Two arms carry the platform of a lifting cart forward from its carriage. We need 400 arms a year.

Datum: the mast's front face and the platform's top.
- The arms stand against the sides of a steel plate, 8 mm thick and 82 mm wide. Its front face is 21 mm ahead of the mast, and it reaches from 37 mm below the platform's top to 132 mm above.
- The arm moves up and down past the mast and must not touch it.
- The platform is 12 mm thick. It starts 31 mm ahead and ends 462 mm ahead, and rests on a 3 mm steel deck that starts 44 mm ahead where it lies over the arms, and is joined to both. A notch in the platform's rear edge, 116 mm wide and 14 mm deep, leaves room for the arms.
- A 3 mm sole of S235, 82 mm wide and with 36 mm drain holes, lies between the arms, flush with their lower edges, from the plate to 385 mm ahead. Arms, deck and sole are welded into a box, and this to the plate.
- Worst load: 940 N down at the platform's front edge, shared by both arms.
- Goods stand right up to the platform's rear edge. From the side, little should show below the platform.
- Our tumbler takes up to 300 mm.

The arm is an L loaded in its own plane, so I cut it from plate by laser, with no bend or joint at the corner. It is 8 mm thick.

The upright is 29 mm deep at its foot, from 2 to 31 mm ahead of the mast: clear of the mast behind and of the goods in front. Each arm takes 470 N at about 445 mm, or 209 N m. On 8 x 29² / 6 = 1,121 mm³ that is 187 MPa, without help from the plate. S235 would leave little margin, so I choose S355. A 12 mm radius eases the inner corner.

Under the deck the arm tapers from 22 mm deep at the plate to 4 mm at 395 mm, because the moment falls toward the front and the tip should stay out of sight. The arm weakens faster than the moment falls, so it needs the deck and the sole: alone, it would see 777 MPa at 300 mm. In the box, deck and sole take the moment as a pull and a push, one arm's depth apart. The worst place is the sole's first drain hole, 91 mm ahead: 940 N x 371 mm / 18.6 mm is 18.7 kN, and on the 46 x 3 mm left there that is 136 MPa, which S235 bears. A 3 mm step takes the deck's rear edge, so the platform lies flat. At 393 mm the arm doesn't fit the tumbler, and its edges are chamfered on the mill.

The part in OpenSCAD (millimetres):

```openscad
// Fork arm. An L that tapers out of sight under the platform; the deck butts on a step at its root, where the weld is dressed flush. x runs rearward from the mast's front face, so the arm lies at negative x; y runs up from the platform's top.

$fn = 96;

SHEET = 3;
THICK = 8;
PLY = 12;
CARRIAGE_GAP = 5;
CARRIAGE_LOW = -12;
CARRIAGE_HIGH = 132;
FORK_DEPTH = 22;
FORK_TIP_DEPTH = 4;
FORK_TIP_Y = -395;
FORK_REAR_Y = -2;
FORK_FRONT_Y = -31;
FORK_ROOT_R = 12;
FORK_DECK_REAR = -44;

CARRIAGE_Y = -CARRIAGE_GAP - THICK;  // the rear face of the plate between the arms
FORK_TOP = -PLY - SHEET;
FORK_LOW = FORK_TOP - FORK_DEPTH;    // the arm's lower edge at its root
FORK_PLATE_Y = CARRIAGE_Y - THICK;   // the front face of the plate between the arms

function unit(v) = v / norm(v);
function xy(corner) = [corner[0], corner[1]];

// The points of an arc of radius r that rounds corner p between its neighbours.
function rounded(before, p, after, r) =
    let (
        d = unit(p - before),
        e = unit(after - p),
        turn = atan2(cross(d, e), d * e),
        side = sign(turn),
        centre = p - d * r * tan(abs(turn) / 2) + side * r * [-d[1], d[0]],
        start = atan2(d[1], d[0]) - 90 * side,
        steps = max(1, ceil($fn * abs(turn) / 360))
    )
    [for (i = [0 : steps])
        let (a = start + turn * i / steps)
        centre + r * [cos(a), sin(a)]];

// A flat face through corners [u, v] or [u, v, radius].
module outline(corners) {
    n = len(corners);
    polygon([
        for (i = [0 : n - 1])
            let (c = corners[i])
            each len(c) == 3
                ? rounded(xy(corners[(i + n - 1) % n]), xy(c), xy(corners[(i + 1) % n]), c[2])
                : [c]
    ]);
}

module arm() {
    linear_extrude(THICK)
        outline([
            [FORK_REAR_Y, FORK_LOW, 8],
            [FORK_REAR_Y, CARRIAGE_LOW + 30, 20],
            [CARRIAGE_Y + 2, CARRIAGE_HIGH, 3],
            [FORK_PLATE_Y - 4, CARRIAGE_HIGH, 3],
            [FORK_FRONT_Y, CARRIAGE_LOW + 30, 20],
            [FORK_FRONT_Y, -PLY, FORK_ROOT_R],
            [FORK_DECK_REAR, -PLY],
            [FORK_DECK_REAR, FORK_TOP],
            [FORK_TIP_Y, FORK_TOP],
            [FORK_TIP_Y, FORK_TOP - FORK_TIP_DEPTH],
            [FORK_PLATE_Y, FORK_LOW]
        ]);
}

arm();
```
